The folding half of a drone arm is a carbon tube, 40 mm outside and 37 mm inside. This part ends it and turns on the hinge pivot. Datum: arm axis at the pivot's station, x outward, z up.

- Tube starts at x = 7; two 5 mm pegs enter it from the −y side at x = 20 and 36; a fixed wall stands behind the tube, at x = −5.7
- Pivot: vertical 5 mm screw at y = −28, in two flanged bushes (8 mm body, 4.8 mm long) whose flanges, 1 mm thick, seat at z = ±19.5 and bear on the lugs of a fixed fork at z = ±20.5
- Fold: 138° toward −y, ended by four fixed ribs, 3.6 mm thick, at z = ±3.7 and ±11.1; their faces lie 8 mm from the pivot's axis
- 54 N·m of vertical bending at the datum, shared with a separate lock
- A motor lead with a 16 × 8 mm plug passes through and bends with the fold
- Outdoors; 16,000 a year

The middles of the two bushes' bodies lie 34 mm apart. If the lock gave no help, the bushes would see 54 N·m / 34 mm = 1.6 kN each. The part therefore has to carry force from a knuckle beside the tube into the tube's wall.

It is a cup with a knuckle, moulded in PA6-GF30. The cup reaches to x = 57, a 50 mm bond in the tube with a 0.12 mm glue gap all round. Its 4 mm floor has a 19 mm hole that just passes the plug, rounded at the back where the lead bends.

Four ribs, about 3.6 mm thick and 8 mm deep, tie the knuckle to that floor. They stay stiff without a thick lump that would sink. The knuckle also grows four heels at the heights of the fixed ribs, and these end the fold.

The mould parts level through the arm's axis. Slides form the cup, the ribbed back and the side with peg holes and heels. The gate lies on a sunken flat of the rim, so its stub cannot stand proud.

CAD program (build123d, mm):

```python
"""Hinge plug."""

import functools
from math import radians, tan
from build123d import *

ARM_D = 40
CARBON_BORE = 37
DRAFT = 1
PIVOT_Y = -28
LUG_IN = 20.5
LUG_R = 8
STOP_RIBS, STOP_RIB = (-11.1, -3.7, 3.7, 11.1), 3.6  # heights and thickness of the ribs that meet at the end of the fold
MOUTH_R = 2  # on the edges that the motor's lead bends round in the fold
PLUG_X, PLUG_END, PLUG_BORE, LEAD_WAY_D = (3, 7), 57, 31, 19  # a cup, whose floor has a way for the motor's lead and its XT60 plug
GATE_FLAT_Y = 19  # sinks the gate's vestige into the plug's rim
WEB_X, WEB_POCKETS = -5, ((-14.4, 3), (0, 18.6), (14.4, 3))  # the crest of the knuckle's ribs; middle and height of each pocket between them
PEGS_X = (20, 36)
PEG_HOLE = 5.3
GLUE_GAP = 0.12
BUSH_D = 8
BUSH_L = 4.8
BUSH_FLANGE = 1
KNUCKLE = LUG_IN - BUSH_FLANGE  # half its height: the lugs are drawn onto its bushes


def box_plan(x0, x1, y0, y1):
    x0, x1 = sorted((x0, x1))
    return [(x0, y0), (x1, y0), (x1, y1), (x0, y1)]


def outline(points, radius=0, plane=Plane.XY):
    with BuildSketch(plane) as sketch:
        Polygon(*points, align=None)
        if radius:
            fillet(sketch.vertices(), radius)
    return sketch.sketch


def taper(height, angle=DRAFT):
    return abs(height) * tan(radians(angle))


def boss(d, z0, z1, at=(0, 0), plane=Plane.XY):
    """A drafted pin that is d across at its free end z1."""
    return Solid.make_cone(d / 2 + taper(z1 - z0), d / 2, abs(z1 - z0), Plane(plane.from_local_coords((*at, z0)), z_dir=plane.z_dir * (z1 - z0)))


BASE = (Align.CENTER, Align.CENTER, Align.MIN)


def round_arm(angle):
    """A plane through the arm's axis whose normal points up (0), then to -y, down and +y."""
    return Plane.XY.rotated((angle, 0, 0))


def lead_mouth(bore, face, out, reach=12):
    """What rounds the edge of a cable way that ends at x = face, looking toward out."""
    r, throat = bore / 2, face - out * MOUTH_R
    with BuildPart() as mouth:
        with BuildSketch():
            Polygon((throat, 0), (throat, r + MOUTH_R), (face + out * reach, r + MOUTH_R), (face + out * reach, 0), align=None)
            with Locations((throat, r + MOUTH_R - 0.1)):
                Circle(MOUTH_R + 0.1, mode=Mode.SUBTRACT)
        revolve(axis=Axis.X)
    return mouth.part


def plug_mouth():
    return lead_mouth(LEAD_WAY_D, PLUG_X[0], -1)


def web_pockets():
    """The room between the ribs on the plug's back."""
    with BuildPart() as pockets:
        for z, height in WEB_POCKETS:
            with BuildSketch(Plane.YZ.offset(PLUG_X[0])):
                with Locations((PIVOT_Y + LUG_R - 1.2, z)):
                    Rectangle(-PIVOT_Y, height, align=(Align.MIN, Align.CENTER))
            extrude(amount=-12, taper=-DRAFT)
    return pockets.part


def plug_bore():
    """The cup, and the lead's way through its floor."""
    way, floor = LEAD_WAY_D / 2, PLUG_X[1]
    with BuildPart() as bore:
        with BuildSketch() as section:
            Polygon((0, 0), (PLUG_END + 40, 0), (PLUG_END + 40, PLUG_BORE / 2 + 1), (floor, PLUG_BORE / 2), (floor, way + 0.1), (0, way - 0.1), align=None)
            fillet(section.vertices().filter_by(lambda v: v.X == floor), 1.5)
        revolve(axis=Axis.X)
    return bore.part


@functools.cache
def make_hinge_plug():
    """A cup bonded into the carbon tube. Its knuckle turns between the fork's lugs; deep ribs tie both bushes to the cup's floor."""
    half, spigot = KNUCKLE, CARBON_BORE / 2 - GLUE_GAP
    with BuildPart() as plug:
        revolve(outline([(PLUG_X[0], 0), (PLUG_END, 0), (PLUG_END, spigot - 0.8), (PLUG_END - 2, spigot), (PLUG_X[1], spigot), (PLUG_X[1] - 0.15, ARM_D / 2 - 0.2), (PLUG_X[0], ARM_D / 2 - 0.2)]), Axis.X)
        with BuildSketch():
            Polygon((WEB_X, PIVOT_Y), (PLUG_X[1] - 0.2, PIVOT_Y), (PLUG_X[1] - 0.2, 0), (PLUG_X[0] - 0.8, 0), (WEB_X, -16), align=None)
        extrude(amount=half, both=True, taper=DRAFT)
        add([boss(2 * LUG_R - 1.6, 0, way * half, (0, PIVOT_Y)) for way in (1, -1)])
        # The knuckle's ribs run out into heels that end the fold
        with BuildSketch() as groove:
            Polygon(*box_plan(-LUG_R, LUG_R, PIVOT_Y - LUG_R, PIVOT_Y - 1), align=None)
            with Locations((0, PIVOT_Y)):
                Circle(LUG_R - 2.2, mode=Mode.SUBTRACT)
        for low, high in zip(STOP_RIBS, STOP_RIBS[1:]):
            extrude(Pos(0, 0, low + STOP_RIB / 2) * groove.sketch, high - low - STOP_RIB, mode=Mode.SUBTRACT)
        for z in STOP_RIBS:
            extrude(outline(box_plan(0, LUG_R - 1.5, PIVOT_Y - LUG_R, PIVOT_Y), plane=Plane.XY.offset(z)), STOP_RIB / 2, both=True)
        add(plug_bore(), mode=Mode.SUBTRACT)
        add([plug_mouth(), web_pockets()], mode=Mode.SUBTRACT)
        flat = [(GATE_FLAT_Y - taper(8), 8), (GATE_FLAT_Y, 0), (GATE_FLAT_Y - taper(8), -8), (ARM_D, -8), (ARM_D, 8)]
        extrude(outline(flat, plane=Plane.YZ), PLUG_X[1] + 1, dir=(1, 0, 0), mode=Mode.SUBTRACT)
        for way in (1, -1):  # seat of a bush, and the screw's way
            with Locations((0, PIVOT_Y, way * half)):
                Cylinder(BUSH_D / 2, 2 * BUSH_L + 1, mode=Mode.SUBTRACT)
            add(boss(6.4, way * half, 0, (0, PIVOT_Y)), mode=Mode.SUBTRACT)
        with Locations(round_arm(90)):
            with Locations(*((x, 0) for x in PEGS_X)):
                Cylinder(PEG_HOLE / 2, ARM_D / 2, align=BASE, mode=Mode.SUBTRACT)
    return plug.part


result = make_hinge_plug()
```
